This is the right thigh member of a child's exoskeleton, adjustable in length. Datum: hip axis, and a vertical plane P beside the leg.

- Hip drive: seat 26 mm outboard of P; four M5 threads at ±27 mm, 54 and 74 mm down. A 3 mm raised area, notched round the upper two, ends 61 mm down.
- Knee slider, 65.9 mm wide, reaches 13.5 mm outboard of P. The knee goes from 170 to 270 mm down, in 20 mm steps, and must stop there.
- Two M5 studs join the slider to an outer clamp bar, 12 mm forward, 34 and 74 mm above the knee. The bar is 16 × 55 mm with round ends, 18 mm outboard of P. Each stud carries a cam lever, whose cam is an upright cylinder, 15 mm across and 16 mm high, with square ends, and starts 31.5 mm outboard of P.
- Its 4 mm index pin points back, 54 mm above the knee, 25 mm outboard, and ends 1 mm forward of the axis.
- A flat cable passes from hip to knee.
- A cover over the back half is held by two M3 screws, 28 mm back, 114 and 244 mm down.
- 80 N m sideways bending at every step.
- Sixty a year; read from the front.

Bending at every step and a sliding fit both point to one piece milled from 7075 plate.

The lower part is a channel, 74 × 18 mm outside. A groove of 66 × 13.5 mm guides the slider and leaves a 4.5 mm web. The studs run in a 5.2 mm slot whose ends are the stops. A 6 mm rib outside carries six index holes of 4.3 mm, with ticks cut on the front edge. A cross rib closes the lower end round the slot.

Above, an 8 mm tongue, 69 mm wide, bolts to the drive. It is relieved by 3.3 mm to clear the raised area, but not under the upper screws. At the shortest setting the clamp bar comes up into it, so I cut a bay 17 mm wide. With a cable groove, that leaves the equivalent of 51 mm at the channel's top: 80,000 / (51 × 8² / 6) = 147 MPa. The bay is therefore an arch with large radii, not a square notch.

The model, in CadQuery:

```python
"""Right thigh rail."""

import math
import cadquery as cq

THIGH_MIN = 170
THIGH_MAX = 270
INDEX_PITCH = 20
INDEX_HOLE = 4.3
CLEAR = {2: 2.4, 2.5: 2.9, 3: 3.4, 4: 4.5, 5: 5.5, 6: 6.6}
SUNK = 2.24  # head of ISO 10642, in diameters
DRIVE_R = 43
HIP_DRIVE_X = 26
BACKING_T = 3
BACKING_END = 61
SEAT_POST_R, BACKING_GAP, BACKING_RELIEF = 4.5, 0.5, 0.3  # the tongue seats on one face, with posts under the upper screws, and stays so far beside and off the drive's raised area
RIB_X = 27
RIB_HOLES = (54, 74)
RAIL_T, RAIL_W, RAIL_Z, CHANNEL_W, CHANNEL_T = 18, 74, (-252, -88.5), 66, 13.5
RAIL_RIB_Y, INDEX_X, INDEX_Z = (-3.5, 2.5), 25, 54
RAIL_END_RIB = (7.5, 7)  # length and height of the cross rib at the rail's lower end
TONGUE_FORK = (20, -65)  # half width and root of the gap between the tongue's screws
TONGUE_T = 8
TONGUE_W = 69
TONGUE_POST = -97
CLAMP_Y = -12
CLAMP_Z = (34, 74)
CLAMP_BAY_Z, CLAMP_BAY_R = -89, (18, 4, 12)  # the tongue's bay for the clamp bar is an arch, which spares it a notch: its shoulders, and its radii at rib, crown and post
CLAMP_BAR_END = 7.5  # the bar ends so far past its studs, and is rounded with this radius to go into the bay
RAIL_COVER_SCREWS = [(28, -114), (28, -244)]


def symmetric(half):
    """The corners of a whole outline, from those of its +y half."""
    return [*half, *[(-p[0], *p[1:]) for p in reversed(half)]]


def across(x):
    """The workplane at a coordinate x, with y and z as its axes."""
    return cq.Workplane("YZ", origin=(x, 0, 0))


def outline(x, *corners):
    """A closed outline at x through corners (y, z), or (y, z, radius)."""
    turns = []
    for before, corner, after in zip(corners[-1:] + corners[:-1], corners, corners[1:] + corners[:1]):
        at = cq.Vector(*corner[:2])
        a = (cq.Vector(*before[:2]) - at).normalized()
        b = (cq.Vector(*after[:2]) - at).normalized()
        leg = sum(corner[2:]) / math.tan(a.getAngle(b) / 2)
        turns.append((at + a * leg, at + b * leg, leg))
    wire = across(x).moveTo(turns[0][1].x, turns[0][1].y)
    for start, end, leg in turns[1:] + turns[:1]:
        wire = wire.lineTo(start.x, start.y)
        if leg:
            wire = wire.tangentArcPoint((end.x, end.y), relative=False)
    return wire.close()


def slot(y, z0, z1, width):
    """An upright slot through the rail, between the centres of its ends."""
    return across(0).center(y, (z0 + z1) / 2).slot2D(abs(z1 - z0) + width, width, 90).extrude(RAIL_T)


def backing_room():
    """The pocket in the tongue that clears the drive's raised area; it leaves a post under each upper screw."""
    y, z = RIB_X - SEAT_POST_R, RIB_HOLES[0] - SEAT_POST_R
    corners = symmetric([(DRIVE_R, 0), (DRIVE_R, -z), (y, -z, SEAT_POST_R), (y, -BACKING_END - BACKING_GAP, 3 + BACKING_GAP)])
    return outline(HIP_DRIVE_X, *corners).extrude(BACKING_T + BACKING_RELIEF)


RAIL_MARKS = [INDEX_Z - size for size in range(THIGH_MIN, THIGH_MAX + 1, INDEX_PITCH)]
TONGUE_SCREWS = [(side * RIB_X, -z) for side in (1, -1) for z in RIB_HOLES]


def make_left_thigh_rail():
    (low, top), half, tongue_top = RAIL_Z, RAIL_W / 2, HIP_DRIVE_X + TONGUE_T
    rib_h = tongue_top - RAIL_T
    rail = across(0).center(0, (low + top) / 2).rect(RAIL_W, top - low).extrude(RAIL_T)
    edge, post = TONGUE_W / 2, CLAMP_Y - 8.5
    rail = rail.union(
        outline(RAIL_T, (RAIL_RIB_Y[0], low), (RAIL_RIB_Y[1], low), (RAIL_RIB_Y[1], -104, 6), (edge, -104, 3), (edge, top), (RAIL_RIB_Y[0], top))
        .extrude(rib_h)
    )
    rail = rail.union(
        outline(RAIL_T, (-edge, top), (-edge, TONGUE_POST, 3), (RAIL_RIB_Y[0], TONGUE_POST), (RAIL_RIB_Y[0], top))
        .extrude(rib_h)
    )
    sill, sill_h = low + RAIL_END_RIB[0], RAIL_END_RIB[1]
    rail = rail.union(
        outline(RAIL_T, (-edge, low), (RAIL_RIB_Y[1], low), (RAIL_RIB_Y[1], sill + 10), (RAIL_RIB_Y[0], sill + 10),
                (RAIL_RIB_Y[0], sill, CLAMP_BAR_END + 0.5), (-edge, sill, 3))
        .extrude(sill_h)
    )  # it carries the lower stud's pull round the slot's end
    rail = rail.union(
        outline(HIP_DRIVE_X, (-edge, top), (edge, top), (edge, -47, 5), (-edge, -47, 5)).extrude(TONGUE_T)
    )  # the tongue carries the stance leg's bending

    at_rib, at_crown, at_post = CLAMP_BAY_R
    bay = outline(RAIL_T, (RAIL_RIB_Y[0], -104), (RAIL_RIB_Y[0], CLAMP_BAY_Z, at_rib), (CLAMP_Y, CLAMP_BAY_Z + CLAMP_Y - post, at_crown),
                  (post, CLAMP_BAY_Z, at_post), (post, TONGUE_POST, 3), (-edge, TONGUE_POST))
    rail = rail.cut(bay.extrude(rib_h))  # the clamp bar comes up between post and rib
    rail = rail.cut(backing_room())
    rail = rail.cut(across(0).center(0, (low + top) / 2).rect(CHANNEL_W, top - low).extrude(CHANNEL_T))
    rail = rail.cut(slot(CLAMP_Y, CLAMP_Z[1] - THIGH_MIN - 0.1, CLAMP_Z[0] - THIGH_MAX + 0.1, 5.2))  # its ends stop the slider
    rail = rail.cut(slot(17, -122, -232, 11))

    fork, root = TONGUE_FORK
    rail = rail.cut(
        across(HIP_DRIVE_X).center(0, (root - 40) / 2).rect(2 * fork, -40 - root).extrude(TONGUE_T).edges("|X").fillet(6.5)
    )  # the cable from the hip comes out here
    rail = rail.cut(
        across(tongue_top - 3).center((13 + fork) / 2, -75).rect(fork - 13, 70).extrude(3).edges("|X").fillet(3.2)
    )

    rail = rail.copyWorkplane(across(tongue_top)).pushPoints(TONGUE_SCREWS).cskHole(CLEAR[5], SUNK * 5 + 0.1, 90)
    rail = rail.copyWorkplane(across(RAIL_T)).pushPoints(RAIL_COVER_SCREWS).hole(3)
    rail = (
        rail.copyWorkplane(cq.Workplane("XZ", origin=(0, RAIL_RIB_Y[0], 0)))
        .pushPoints([(INDEX_X, z) for z in RAIL_MARKS])
        .hole(INDEX_HOLE)
    )
    ticks = (
        cq.Workplane("XZ", origin=(0, -half, 0))
        .pushPoints([(RAIL_T / 2, z) for z in RAIL_MARKS])
        .rect(RAIL_T, 1.2)
        .extrude(-0.25)
    )
    return rail.cut(ticks)  # ticks as wide as the smallest cutter


result = make_left_thigh_rail().mirror("YZ")
```
